Inside a small humanoid's trunk, each shoulder pitch servo needs a seat that also ties the front and back frames together. Taking the servo's middle on its output axis as datum, the 20 mm wide case reaches 10 mm up and 30 mm down, its floor lies 19.7 mm inward, and its M2 case screws are 7 mm above and 27 mm below the axis, 7 mm to each side; a lead with a 7.9 × 2.6 mm plug leaves the floor 17 mm below the axis. The frames' inner faces are 19.7 mm fore and aft, with M3 clearance holes 22.5 mm below and 11 mm inward, and 15.5 mm below and 5 mm outward; there is room up to 12.5 mm above the axis (only 9.6 mm from 20 mm inward on, under the neck's horn and its screws), 31 mm inward and 19 mm outward, a 6.3 mm nut for the back cover stands 1.5 mm high on the back frame's inner face, 5.5 mm above the axis and 10 mm outward, the servo can stall at 1.47 N m, and 600 brackets are needed a year.

A channel joins the three faces: its floor takes the servo and its two flanges lie against the frames. Folded from 5052-H32 sheet, it measures 39.4 mm over the flanges, which fills the gap exactly.

One millimetre of sheet is enough. At stall each case screw carries 1470 / (4 × 18.4) = 20 N, which is 10 MPa of bearing pressure. The inside bend radius is also 1 mm.

Each flange has two 4.2 mm holes for M3 clinched nuts on its inner side. The frame screws can then be driven from outside after the trunk is closed. The 8.7 mm between servo and flange leaves room for the nuts.

The flanges reach 11 mm outward, 6 mm past the outer nuts' centres, and their upper outer corners are cut off on a slant, clear of the back cover's nut. A 10 × 4 mm slot in the floor lets the plug through. The part is symmetrical fore and aft, so one design serves both shoulders.

The part in CadQuery (millimetres):

```python
"""Shoulder bracket."""

import cadquery as cq

LIGHT_T = 1
M2_CLEAR = 2.2
CLINCH_HOLE = 4.2  # for M3 self-clinching nuts and standoffs
SERVO_NEAR, SERVO_FAR = 10, 30
INNER = 19.7  # half of the gap between the frames; the servo's floor lies as far from its middle
CASE_SCREWS = [(x, y) for x in (7, -27) for y in (-7, 7)]
LEAD_X = -17  # where the lead leaves the case's bottom
HORN_ARM = 24
YOKE_DEPTH = 22.5
SHOULDER_X, SHOULDER_Z = 77.5, 69.5  # heights in the trunk count from the hip roll axes
PITCH_SERVO_X = SHOULDER_X - YOKE_DEPTH - HORN_ARM
FRAME_SCREW, SHIELD_SCREW = (20, 47), (36, 54)  # outward from the trunk's middle, and height in the trunk


def trough(half_width, bottom, top, radius):
    """A block along the servo, with its two lower long edges rounded."""
    return (
        cq.Workplane("XY", origin=(-SERVO_FAR, 0, bottom))
        .box(SERVO_FAR + SERVO_NEAR - 0.5, 2 * half_width, top - bottom, centered=(False, True, False))
        .edges("|X and <Z")
        .fillet(radius)
    )


def make_shoulder_bracket():
    """The origin is the servo's middle on its output axis; x points up and z outward."""
    reach = SHIELD_SCREW[0] + 6 - PITCH_SERVO_X
    bracket = trough(INNER, -INNER - LIGHT_T, reach, 2 * LIGHT_T).cut(
        trough(INNER - LIGHT_T, -INNER, reach, LIGHT_T)
    )

    corner = (
        cq.Workplane("XZ")
        .polyline([(SERVO_NEAR, -12), (SERVO_NEAR, reach), (-10, reach)])
        .close()
        .extrude(INNER, both=True)
    )
    nuts = [(z - SHOULDER_Z, x - PITCH_SERVO_X) for x, z in (FRAME_SCREW, SHIELD_SCREW)]
    nut_holes = cq.Workplane("XZ").pushPoints(nuts).circle(CLINCH_HOLE / 2).extrude(INNER, both=True)

    # Under the servo: its four case screws, and a slot that passes its plug
    floor = cq.Workplane("XY", origin=(0, 0, -INNER))
    case_holes = floor.pushPoints(CASE_SCREWS).circle(M2_CLEAR / 2).extrude(-LIGHT_T)
    plug_slot = (
        cq.Workplane("XY", origin=(LEAD_X, 0, -INNER))
        .slot2D(10, 4, 90)
        .extrude(-LIGHT_T)
    )
    return bracket.cut(corner).cut(nut_holes).cut(case_holes).cut(plug_slot)


result = make_shoulder_bracket()
```
